Two of these close a cabinet of mains electrics under a bench, where an operator stands close all day. Each fills half the opening: 370 mm from the hinge-side upright's edge to the middle, and 489 mm high, with its face flush with the uprights. Measured from that edge and from mid-height, M5 hinge screws sit at 17 mm, ±127 and ±155 mm, and M6 handle screws at 332 mm, ±45 mm. The hinges are nylon, so an earth lead with an M4 ring terminal meets the door's back at mid-height, 72 mm from the same edge. A 4 kg magnetic catch holds the door shut. Its poles touch the back of the door's face 7 to 18 mm below the top of the opening, and its body stands 11 mm behind the outer face. The room is dry, and 40 are needed a year.

The magnet needs steel to pull on, so the door is DC01 sheet, 1.21 mm thick. At 40 a year, laser cutting and a press brake need no tooling of their own.

A flat sheet of this size would be limp and show its cut edges, so all four sides fold back into a pan. The rim is 10 mm deep, which keeps it 1 mm clear of the catch's body, while the poles reach in below it. The folded corners close to a 0.28 mm gap, with a 2.4 mm square relief at the bends, and need no weld.

At 366 × 485 mm the door has 2 mm of air on every side. It weighs about 1.8 kg. With its middle 184 mm from the hinge pins and the hinges 282 mm apart, the upper hinge is pulled with only 18 × 184 / 282 = 12 N. Powder coating protects the steel.

On nylon hinges and without an earth point, a loose mains wire could make the door live. So an M4 × 10 stud for the earth lead is welded to its back at mid-height, 72 mm from the upright's edge. This is done before coating, and the stud is masked from the powder, so that the ring terminal bears on its bare flange.

CAD program (FreeCAD, mm):

```python
"""Door. Its face lies on z = 0, the hinge side at +x; x and y start at its middle, 185 from the upright's edge."""

import FreeCAD as App
import Part
from FreeCAD import Vector
import math

CLEAR = {3: 3.4, 4: 4.5, 5: 5.5, 6: 6.6, 8: 9}
STEEL_T = 1.21
BEND_GAP = 0.2  # from a wall's end to the plane of the next wall's inner face


def grid(across, along, x=0, y=0):
    """The four corners of a rectangle about x, y."""
    return [(x + i * across / 2, y + j * along / 2) for i in (-1, 1) for j in (-1, 1)]


PROFILE = 30
FRAME_W = 800
LEG_X = (FRAME_W - PROFILE) / 2
DOOR_W = 366
DOOR_H = 485
DOOR_D = 10
DOOR_GAP = 4
DOOR_X = (DOOR_W + DOOR_GAP) / 2
HINGE_X = 369
HINGE_APART = 282
HINGE_PITCH = 28
HINGE_HOLE = LEG_X - HINGE_X
HANDLE_X = 38
HANDLE_PITCH = 90
DOOR_HINGE_HOLES = [(HINGE_X - HINGE_HOLE - DOOR_X, a + b) for a, b in grid(HINGE_APART, HINGE_PITCH)]
DOOR_HANDLE_HOLES = [(HANDLE_X - DOOR_X, side * HANDLE_PITCH / 2) for side in (-1, 1)]
EARTH_AT = (DOOR_W / 2 - 70, 0)  # 72 from the upright's edge
EARTH_D = 4
EARTH_L = 10
EARTH_FLANGE_D = 5.5
EARTH_FLANGE_T = 1
UP = Vector(0, 0, 1)


def drilled(shape, spots, d, deep):
    return shape.cut([Part.makeCylinder(d / 2, deep, Vector(x, y, 0)) for x, y in spots])


def folded_walls(span, length, deep, t, turns, ears=0):
    """Walls bent up from two opposite edges of a sheet on z = 0; ears close the corners."""
    start = -length / 2
    y = span / 2 - 2 * t
    z = 2 * t

    def on_bend(r, angle):
        a = math.radians(angle)
        return Vector(start, y + r * math.cos(a), z + r * math.sin(a))

    outer = [on_bend(2 * t, a) for a in (-90, -45, 0)]
    inner = [on_bend(t, a) for a in (0, -45, -90)]
    profile = Part.Wire([
        Part.Arc(*outer).toShape(),
        Part.LineSegment(outer[-1], inner[0]).toShape(),
        Part.Arc(*inner).toShape(),
        Part.LineSegment(inner[-1], outer[0]).toShape(),
    ])
    bend = Part.Face(profile).extrude(Vector(length, 0, 0))
    wall = Part.makeBox(length + 2 * ears, t, deep - 2 * t, Vector(start - ears, span / 2 - t, z))
    return [shape.rotated(Vector(0, 0, 0), UP, turn) for turn in turns for shape in (bend, wall)]


def folded_pan(wide, high, deep, t):
    sheet = Part.makeBox(wide - 4 * t, high - 4 * t, t, Vector(2 * t - wide / 2, 2 * t - high / 2, 0))
    walls = folded_walls(high, wide - 4 * t, deep, t, (0, 180), t - BEND_GAP)
    walls += folded_walls(wide, high - 4 * t, deep, t, (90, 270), t - BEND_GAP)
    return sheet.multiFuse(walls).removeSplitter()


door = folded_pan(DOOR_W, DOOR_H, DOOR_D, STEEL_T)
door = drilled(door, DOOR_HINGE_HOLES, CLEAR[5], STEEL_T)
door = drilled(door, DOOR_HANDLE_HOLES, CLEAR[6], STEEL_T)

# earth stud M4 x 10, welded on before coating and masked from the powder
earth = Vector(*EARTH_AT, STEEL_T)
flange = Part.makeCylinder(EARTH_FLANGE_D / 2, EARTH_FLANGE_T, earth)
stud = Part.makeCylinder(EARTH_D / 2, EARTH_L, earth)
door = door.multiFuse([flange, stud]).removeSplitter()

result = door
Part.show(result)
```
